We need the foot that a 1.3 m robot arm stands on, 4,000 a year. From the floor as datum: four M8 cap screws on a 170 mm circle hold it down at 45° to the axes, and two 8 mm pins locate it on the same circle at 0° and 180°. At 92.7 mm the first joint brings sixteen radial face teeth with 30° flanks (that at 0° 2 mm wider), a pin at 56.5 mm radius and 191.25°, and a V lip 124 mm across; a clamp 14 mm deep and 13 mm wide goes round both lips, and the barrel above is 151 mm across. A supply connector with an M20 thread enters from the side at 90°, 40 mm up, and its wires and an earth screw need room inside. The arm tilts the foot with up to 330 N m and twists it as hard, in a splashed workshop.

A flared, hollow shape with an open sole suits gravity casting in A356: the cavity draws downward, tapering from 70 to 68 mm radius, and the bolt pockets have 1.2° of draft. The seats are then turned and milled.

The base is 190 mm across, so the bolts stand inside its rim. Tilted about that rim, a lone far bolt 180 mm away takes at most 330/0.18 = 1.8 kN, little for an M8. The pocket floors are 25 mm thick, and their 7.7 mm radius takes a screw head on a small washer. Their edges are rounded 3 mm into the cone.

A recess 4 mm deep in the sole takes a closing plate and leaves a flat ring, from 79 to 94 mm radius, to stand on. The top carries the V lip and sixteen pockets, one of them wider. A 38 mm spot face gives the connector's spanner room.

CAD program (build123d, mm):

```python
"""Foot."""

import math
from functools import cache
from typing import NamedTuple
from build123d import *

SHOULDER_HEIGHT = 180.7
PITCH = {2: 0.4, 3: 0.5, 4: 0.7, 5: 0.8, 6: 1.0, 8: 1.25}
CLEARANCE = {2: 2.4, 3: 3.4, 4: 4.5, 5: 5.5, 6: 6.6, 8: 9}
LEAD = 0.5
TIGHT = 0.006
SEAL_CONE, FRONT_SHOULDER = 30, 1.2  # the cone that opens a rotor seal's lip as the shaft goes in, and the bearing's shoulder that it starts from
CLOSE = 0.01  # a side, the play of the H6 seats that centre gear, rear plate, floating bearing and encoder rings
CAST_FILLET = 2
EDGE = 0.4  # the break on cut edges that a hand meets
PIN = 3


def polar(radius, angle):
    return radius * math.cos(math.radians(angle)), radius * math.sin(math.radians(angle))


def tan(angle):
    return math.tan(math.radians(angle))


def evenly(count, first=0):
    return tuple(first + 360 * k / count for k in range(count))


class Blend(tuple):
    """A rounded corner of a turned profile."""

    def __new__(cls, r, z, radius):
        corner = super().__new__(cls, (r, z))
        corner.radius = radius
        return corner


class Screws(NamedTuple):
    """A ring of screws."""
    size: int
    length: float
    circle: float
    angles: tuple

    @property
    def points(self):
        return [polar(self.circle / 2, a) for a in self.angles]

    def at(self, z, from_below=False):
        return [Pos(x, y, z) * Rot(180 * from_below, 0, 0) for x, y in self.points]


FLANK = 30  # of face teeth, V lips and clamps
TEETH = 16
KEY_TOOTH = 2
KEY_RELIEF = 0.3  # the wide tooth's flanks stand clear of their pocket, so that the fifteen like teeth alone seat the joint
KEY_POCKET = KEY_TOOTH + 2 * KEY_RELIEF / math.sin(math.radians(FLANK))
KEY_ANGLE, KEY_INSET, KEY_DEPTH = 180 + 180 / TEETH, 5.5, 5  # a pin between two teeth keeps a wrongly turned joint 4 mm off, so that no clamp goes on
TOOTH_FLOOR = 1.2
POCKET_FACE = 0.9
POCKET_ROOT = -1.5
V_TIP, V_STEP = 2.7, 3  # half width at the tip, and height, of the two lips
V_ROOT = V_TIP + V_STEP * tan(FLANK)
CLAMP_PLAY = 0.5
LIP_BORE, LIP_R, LIP_END, LIP_THROAT = 37.5, 41.5, 6.5, 34  # the wrist's screwed connections
CAP_SEAT = 2.5
SPACER = 15
BOARD = 1.6
BRAKE_ANGLE = 245
STAR = 2
STAR_RISE = 1.5
WASHER, DISC_CONE = 1, 0.3  # what is left of a disc spring's cone when it is fitted
CIRCLIP = {30: (28.6, 1.5, 3.5), 25: (23.9, 1.2, 3), 20: (19, 1.2, 2.6)}  # DIN 471: groove, thickness and width by shaft
PLATE_PIN_ANGLE = 160
TIE_LENGTH = 18
SEAT_TIE_Y = -12
PLATE_ANGLES = (25, 115, 205, 280)  # uneven, so that the rear plate fits one way only


class Discs(NamedTuple):
    """A nest of disc springs of the ball bearing series, whose force hardly changes near flat."""
    count: int
    outside: float
    bore: float
    thick: float
    cone: float


class JointSize:
    """The sizes of one joint module, and the levels along its axis that follow from them. Bearings and seals: bore, outside, width.
    Lip wall: the wall that carries the branch's lip. Cam: the bore of the wave generator's bearing. Preload: the wave spring's waves and thickness.
    Tracks: outer radii of the output's and the motor's encoder ring. Plugs: where their sockets' mouths stand on the board."""

    def __init__(self, **sizes):
        vars(self).update(sizes)
        self.z_mouth = -self.out + self.band / 2
        self.z_race = self.z_mouth + 0.5
        self.z_ring = self.z_mouth + 3
        self.z_seat = self.z_ring + self.race_width
        self.z_cup = self.z_race + self.race_web
        self.z_web = self.z_cup + self.cup_length
        self.z_spline = self.z_web - self.spline_width
        self.z_front = self.z_web + self.seal[2] + 1
        self.z_lip = self.z_front + self.front[2]
        self.z_floor = self.z_lip + 1
        self.z_stack = self.z_floor + 1 + self.coil
        self.z_plate = self.z_stack + self.stack + self.coil + 2
        self.z_deck = self.z_plate + self.plate
        self.z_star = self.z_deck + STAR_RISE
        self.z_discs = self.z_star - DISC_CONE - self.discs.count * self.discs.thick
        self.z_washer = self.z_discs - WASHER
        self.z_rear = self.z_washer - self.rear[2]
        self.z_clip = self.z_star + STAR + WASHER
        self.z_board = self.z_deck + SPACER
        self.z_flange = -self.out + (TOOTH_FLOOR if self.v_tip else 0.5)
        self.z_foam = self.z_mouth - CLAMP_PLAY if self.v_tip else self.z_ring - self.wear_ring - self.foam_seal
        self.seat_r = self.stator_r + max(self.wall, 4.5)
        self.front_r, self.rear_r = self.front[0] / 2 + TIGHT, self.rear[0] / 2 + TIGHT
        self.land_r, self.shoulder_r = min(self.seal[0] / 2, self.nose_r - CLOSE), self.front[0] / 2 + FRONT_SHOULDER
        self.z_land = self.z_front - (self.land_r - self.shoulder_r) / tan(SEAL_CONE)
        groove, self.clip, self.clip_width = CIRCLIP[self.rear[0]]
        self.groove_r = groove / 2
        self.plate_pin = Pos(*polar(self.plate_screws.circle / 2, PLATE_PIN_ANGLE), self.z_plate)
        self.tie = Rot(0, 0, math.degrees(math.asin(SEAT_TIE_Y / self.seat_r))) * Pos(self.seat_r + 0.3, 0, self.z_plate - TIE_LENGTH / 2 - 1) * Rot(0, 90, 0)
        self.cap_seats = [self.z_board + BOARD + length + CAP_SEAT for length in self.standoffs]
        self.brake = Rot(0, 0, BRAKE_ANGLE) * Pos(self.pin_r, 0, self.z_deck)
        self.rim_plane = Plane((0, 0, self.rim)).rotated((0, -self.rim_angle, 0))
        self.crown_plane = Plane((0, 0, self.crown)).rotated((0, -self.crown_angle, 0))


LARGE = JointSize(
    name="Large", r=75.5, out=88, branch=88, band=14, blend=16, rim=56, rim_angle=20, crown=90, crown_angle=7, crown_edge=12,
    cap_screws=Screws(3, 6, 130, evenly(6, 30)),
    wall=5, lip_wall=5, case_wall=8, cap_wall=2.5, flat_ring=1.3, v_tip=62, wear_ring=1.5, foam_seal=3, standoffs=(25, 20, 12, 12, 20, 25),
    race_r=71, race_width=22, race_pitch=52.5, race_web=10, race_screws=Screws(5, 25, 131, evenly(12, 15)),
    gear=32, cup_r=41, cup_length=41.5, boss=(26, 54, 4), cup_screws=Screws(8, 12, 40, evenly(8, 22.5)),
    spline_r=55, spline_width=14, spline_screws=Screws(5, 25, 100, evenly(12)), flange_screws=Screws(6, 16, 84, evenly(10)),
    cam=58.9, nose_r=24, generator_web=6, generator_screws=Screws(4, 12, 37, evenly(4, 45)), preload=(5, 0.6),
    seal=(45, 65, 7), front=(40, 62, 12), rear=(30, 47, 9), tube_seal=(20, 26, 4), tube_wall=1.5,
    stator_r=52, gap_r=34, rotor_bore_r=18, stack=28, coil=6,
    plate=7.5, plate_r=69, plate_screws=Screws(4, 16, 113, PLATE_ANGLES), discs=Discs(6, 46.5, 30.5, 0.6, 0.9), pin_r=42, tracks=(28, 34.7),
    board_edge=50, shaft_plug=-26, branch_plug=(50, -15), data_plugs=(18, -4), motor_plug=(45.5, 24), brake_plug=(8, -28), power_pair=2.8)
FOOT_R, FOOT_SKIRT, FOOT_NECK, FOOT_BLEND, FOOT_POCKET_EDGE = 95, 21, 5, 25, 3
FOOT_POCKET_Z, FOOT_POCKET_R, FOOT_POCKET_FLARE = 25, 7.7, 56  # a pocket seats an M8 cap screw on its ISO 7092 washer
FOOT_BOLTS, FOOT_BOLT_HOLE = Screws(8, 40, 170, evenly(4, 45)), 8.5
FOOT_PINS = Screws(8, 10, 170, (0, 180))  # two pin seats
FOOT_RING_Z = SHOULDER_HEIGHT - LARGE.out
FOOT_ROOM_R, FOOT_ROOM_TOP, COVER_R, COVER_Z, COVER = 70, 79, 79, 4, 1.5
COVER_SCREWS = Screws(3, 6, 149, evenly(4, 22.5))
SOCKET_Y = 83
SOCKET_Z = 40
SOCKET_THREAD = 20
SOCKET_FACE = 38
EARTH = Pos(0, 73.5, 11) * Rot(180, 0, 0)
EARTH_FACE = 10
EARTH_THREAD = 9
DOWN = (Align.CENTER, Align.CENTER, Align.MAX)


def half_section(points, plane=Plane.XZ, cast=()):
    """The sketch of a turned piece, from its (radius, height) corners; blends and those numbered as cast are rounded."""
    with BuildSketch(plane) as section:
        Polygon(*dict.fromkeys(points), align=None)
        for corner in [Blend(*points[k], CAST_FILLET) for k in cast] + [p for p in points if isinstance(p, Blend)]:
            fillet(section.vertices().sort_by_distance((*corner, 0))[0], corner.radius)
    return section.sketch


def drill(places, diameter, depth):
    with Locations(*places):
        Cylinder(diameter / 2, depth, align=DOWN, mode=Mode.SUBTRACT)


def tap(places, size, depth, run_out=2):
    """Blind threads, with the core hole deeper by the run-out, in pitches."""
    drill(places, size, depth)
    drill(places, size - PITCH[size], depth + run_out * PITCH[size])


def ream(places, diameter, depth):
    drill(places, diameter, depth)
    drill(places, diameter - 0.2, depth + 1)


def thread_depth(screws, grip):
    return screws.length - grip + 2 * PITCH[screws.size]


def key_hole(j):
    return Pos(*polar(j.v_tip - KEY_INSET, KEY_ANGLE), POCKET_FACE)


@cache
def vees(j, key_flat):
    """The radial vees that a clamped connection's teeth and pockets share. The first is wider by a flat."""
    half = (TOOTH_FLOOR - POCKET_ROOT) / tan(FLANK)
    with BuildPart() as prisms:
        for angle, flat in zip(evenly(TEETH), [key_flat] + [0] * (TEETH - 1)):
            root = [(-flat / 2, POCKET_ROOT), (flat / 2, POCKET_ROOT)] if flat else [(0, POCKET_ROOT)]
            with BuildSketch(Plane.YZ.rotated((0, 0, angle)).offset(j.v_tip - 12)):
                Polygon(*root, (half + flat / 2, TOOTH_FLOOR), (-half - flat / 2, TOOTH_FLOOR), align=None)
            extrude(amount=14)
    return prisms.part


def cut_pockets(j, place):
    add(place * vees(j, KEY_POCKET), mode=Mode.SUBTRACT)
    drill([place * key_hole(j)], CLEARANCE[PIN], KEY_DEPTH)


def throat(j):
    return j.v_tip - 9 if j.v_tip else LIP_THROAT


def socket_lip(j, z=0):
    """The side of a connection that receives a joint, from its shoulder round to its throat: a V lip, or a sleeve for radial screws."""
    back = z - j.band / 2
    if j.v_tip:
        return [(j.v_tip - V_STEP, back), (j.v_tip - V_STEP, z - V_ROOT), (j.v_tip, z - V_TIP), (j.v_tip, z + POCKET_FACE), (throat(j), z + POCKET_FACE)]
    return [(LIP_R, back), (LIP_R, z + LIP_END), (LIP_BORE + LEAD, z + LIP_END), (LIP_BORE, z + LIP_END - LEAD), (LIP_BORE, back), (throat(j), back)]


def foot_profile():
    top = FOOT_RING_Z - LARGE.band / 2
    return [(COVER_R + EDGE, 0), (FOOT_R - 0.8, 0), (FOOT_R, 0.8), Blend(FOOT_R - 0.4, FOOT_SKIRT, FOOT_BLEND), Blend(LARGE.r + 0.2, top - FOOT_NECK, FOOT_BLEND),
            (LARGE.r, top - EDGE), (LARGE.r - EDGE, top), *socket_lip(LARGE, FOOT_RING_Z), (throat(LARGE) + 1, FOOT_ROOM_TOP),
            Blend(FOOT_ROOM_R - 2, FOOT_ROOM_TOP - 5, CAST_FILLET), (FOOT_ROOM_R, COVER_Z), (COVER_R, COVER_Z), (COVER_R, EDGE)]


@cache
def foot_pockets():
    apex = FOOT_BOLTS.circle / 2 - FOOT_POCKET_R / math.sin(math.radians(FOOT_POCKET_FLARE))
    with BuildPart() as pockets:
        for angle in FOOT_BOLTS.angles:
            with BuildSketch(Plane.XY.offset(FOOT_POCKET_Z).rotated((0, 0, angle))) as vee:
                Polygon((apex, 0), *[(apex + 30, side * 30 * tan(FOOT_POCKET_FLARE)) for side in (-1, 1)], align=None)
                fillet(vee.vertices().sort_by(Axis.X)[0], FOOT_POCKET_R)
            extrude(amount=FOOT_RING_Z - LARGE.band / 2 - FOOT_POCKET_Z, taper=-1.2)
    return pockets.part


def foot_body(profile):
    """The turned shape with its four bolt pockets, whose flanks blend into the cone."""
    with BuildPart() as body:
        revolve(half_section(profile), Axis.Z)
        add(foot_pockets(), mode=Mode.SUBTRACT)
        fillet([e for e in body.edges(Select.NEW) if e.center().Z > FOOT_POCKET_Z + 0.01], FOOT_POCKET_EDGE)
    return body.part


BASE_SOCKET = Pos(0, SOCKET_Y, SOCKET_Z) * Rot(-90, 0, 0)

with BuildPart() as foot:
    add(foot_body(foot_profile()))
    cut_pockets(LARGE, Pos(0, 0, FOOT_RING_Z))
    drill(FOOT_BOLTS.at(FOOT_POCKET_Z), FOOT_BOLT_HOLE, FOOT_POCKET_Z)
    ream(FOOT_PINS.at(0, True), FOOT_PINS.size, FOOT_PINS.length)
    drill([EARTH * Rot(180, 0, 0)], EARTH_FACE, EARTH.position.Z)
    tap([EARTH], 4, EARTH_THREAD)
    tap(COVER_SCREWS.at(COVER_Z, True), 3, thread_depth(COVER_SCREWS, COVER))
    drill([BASE_SOCKET], SOCKET_THREAD, 25)
    drill([BASE_SOCKET * Rot(180, 0, 0)], SOCKET_FACE, 20)

result = foot.part
```
